- Job: cross frame in a survey drone's body that holds the front end of the tail boom.
- Datum: the boom's axis; x sideways, z up.
- Side plates: inner faces at x ±60, each 3 mm thick, with slots 4.2 wide and 40.2 high centred at z -7.
- Boom: a 25 x 23 tube that ends against the frame's rear face. Power and servo leads run through the frame into its bore.
- Boom socket: a 42 x 42 flange on the rear face, with two 4 mm pegs, 3.5 long, at (16, -16) and (-16, 16). They stop the socket from turning, and a key at the bottom of its bore stops the boom.
- Load: a hard landing pushes the boom up with 60 N, 407 mm behind this frame. The boom's second support is 117 mm behind it.
- Room: z -41 to +47.
- Dry, inside the body. 300 a year.

The boom pivots on its second support, so this frame takes 60 x 290/117 = 149 N downward. That is 75 N at each side plate, little enough for 4 mm plywood, which is light, glues well and needs only a laser to cut and mark it.

A tab 40 high on each side passes through the plate's slot and ends flush with its outside. The panel is 80 high and fills the width between the plates.

The centre hole is 22 mm. The leads pass through it, and the tube's whole wall still bears on wood. Two holes of 4.2 mm take the socket's pegs, so the boom's angle is set by the cut and not by eye while the glue dries. But the pegs also fit half a turn round, or a quarter turn out if the frame is back to front, and the boom would then be glued in at that wrong angle. So the laser also engraves an "UP", 8 mm high and 0.3 mm deep, on the rear face between the flange and the top edge; the socket is glued to that face with its key down. The sheet is cut with this face up.

Two windows of 16 x 50 save about 4 g. They start 34 mm from the axis, well outside the flange's 21 mm, so the flange is backed all round except at the lead hole.

CAD program (build123d, mm):

```python
"""Boom frame. The boom's axis is at x 0, y 217; y points up, and z forward from the frame's rear face."""

from build123d import *

PLY, FRAME_PLY, TAB, TAB_PLAY = 3, 4, 20, 0.2  # plywood frame
BOOM_D = 25
BOOM_Z = 217
SOCKET_PEGS = [(16, 16), (-16, -16)]
SOCKET_PEG_D = 4
SIDE_X = 60
FRAME_TAB_Z = 210
UP_Y, UP_DEPTH = 248, 0.3  # engraved mark, midway between the socket's flange and the top edge
CUT = Mode.SUBTRACT


def corners(x, y):
    return [(x[0], y[0]), (x[1], y[0]), (x[1], y[1]), (x[0], y[1])]


def tabs(places, width=TAB):
    with BuildSketch() as sketch:
        with Locations(*((0, at) for at in places)):
            Rectangle(2 * (SIDE_X + PLY), width)
    return sketch.sketch


ears = tabs([FRAME_TAB_Z], 2 * TAB)
with BuildPart() as frame:
    with BuildSketch() as outline:
        Polygon(*corners((-SIDE_X, SIDE_X), (178, 258)), align=None)
        fillet(outline.vertices(), 3)
        add(ears)
        with Locations((0, BOOM_Z)):
            Circle(BOOM_D / 2 - 1.5, mode=CUT)
            with Locations(*((x, -z) for x, z in SOCKET_PEGS)):
                Circle((SOCKET_PEG_D + TAB_PLAY) / 2, mode=CUT)
            with GridLocations(84, 0, 2, 1):
                RectangleRounded(16, 50, 7, mode=CUT)
    extrude(amount=FRAME_PLY)
    with BuildSketch(Plane((0, UP_Y, 0), x_dir=(-1, 0, 0), z_dir=(0, 0, -1))):  # "UP" on the rear face, read from behind
        Polygon((-6, 4), (-6, -4), (-1, -4), (-1, 4), (-2.5, 4), (-2.5, -2.5), (-4.5, -2.5), (-4.5, 4), align=None)
        Polygon((1, -4), (2.5, -4), (2.5, -1), (6, -1), (6, 4), (1, 4), align=None)
        Polygon(*corners((2.5, 4.5), (0.5, 2.5)), align=None, mode=CUT)
    extrude(amount=-UP_DEPTH, mode=CUT)

result = frame.part
```
